The wires to a robot's wrist pass through the middle of a reducer whose hollow input shaft turns at 3,420 rpm. They need a lining that turns slowly with the forearm, at up to 410°/s and ±200°.

It is held in the forearm's flange, in a 30 mm bore 20 mm long, with a 0.5 mm chamfer at each mouth. Take the reducer-side mouth of that bore as zero and measure toward the elbow. The fast shaft has a 34 mm bore and ends at 82.5 mm. A lip seal for a 32 mm shaft, 7 mm wide, sits from 83.5 to 90.5 mm and keeps the gears' grease in. The housing ends at 97.5 mm, and its edge must not touch the wires.

The wires form a loose bundle of about 13 mm and twist as the joint turns. Grease surrounds the outside. 500 a year.

The seal fixes the outside at 32 mm, which leaves 1 mm all round inside the fast shaft. A 26 mm bore gives a 3 mm wall and twice the bundle's thickness, so the wires can twist without being squeezed.

I turn it from drawn C45 tube. The end in the flange is 30.07 mm, a press fit that holds the tube and closes the joint against grease. The step up to 32 mm stops it at the bore's mouth. The step's own chamfer is only 0.2 mm, which gives a flat seat 0.3 mm wide; with 0.5 mm, like the bore's, its face and the flange's would meet only on a 31 mm circle. From there it runs 98 mm, through the seal and half a millimetre past the housing, so the wires never touch that edge.

The seal's track is ground, since turning marks would pump grease past the lip. At 410°/s the lip rubs at only 0.11 m/s, so I don't harden it. A slender 4 mm nose lets the tube enter the seal without folding the lip, and both mouths of the bore are rounded for the wires.

The part in FreeCAD (millimetres):

```python
"""J4 cable tube. z = 0 is its end in the forearm, and z runs toward the elbow; the brief's zero, the reducer-side mouth of the flange's bore, is at z = 21."""

import math
import FreeCAD as App
import Part
from FreeCAD import Vector

LEAD_IN = 0.5
PRESS = 0.02
J4_TUBE_D = 30
J4_SEAL = (32, 42, 7)
STEP_EDGE = 0.2  # leaves the step a flat seat outside the chamfer of the flange's bore

# it reaches past the fast input shaft, and through the gear case's seal
press_r, rise = (J4_TUBE_D + 3.5 * PRESS) / 2, 21
seal_r, length = J4_SEAL[0] / 2, 119
bore_r = 26 / 2
mouth = 1.2
radial, axial = 1.5, 4  # nose


def point(r, z):
    return Vector(r, 0, z)


# The outside and the bore, from the lower mouth round to the upper one
outline = Part.makePolygon([
    point(bore_r + mouth, 0),
    point(press_r - LEAD_IN, 0),
    point(press_r, LEAD_IN),
    point(press_r, rise),
    point(seal_r - STEP_EDGE, rise),
    point(seal_r, rise + STEP_EDGE),
    point(seal_r, length - axial),
    point(seal_r - radial, length),
    point(bore_r + mouth, length),
])

# Rounded mouths of the bore
mid = mouth * (1 - math.sqrt(0.5))
upper_mouth = Part.Arc(
    point(bore_r + mouth, length),
    point(bore_r + mid, length - mid),
    point(bore_r, length - mouth),
).toShape()
bore = Part.LineSegment(point(bore_r, length - mouth), point(bore_r, mouth)).toShape()
lower_mouth = Part.Arc(
    point(bore_r, mouth),
    point(bore_r + mid, mid),
    point(bore_r + mouth, 0),
).toShape()

profile = Part.Face(Part.Wire(outline.Edges + [upper_mouth, bore, lower_mouth]))
result = profile.revolve(Vector(0, 0, 0), Vector(0, 0, 1), 360)
Part.show(result)
```
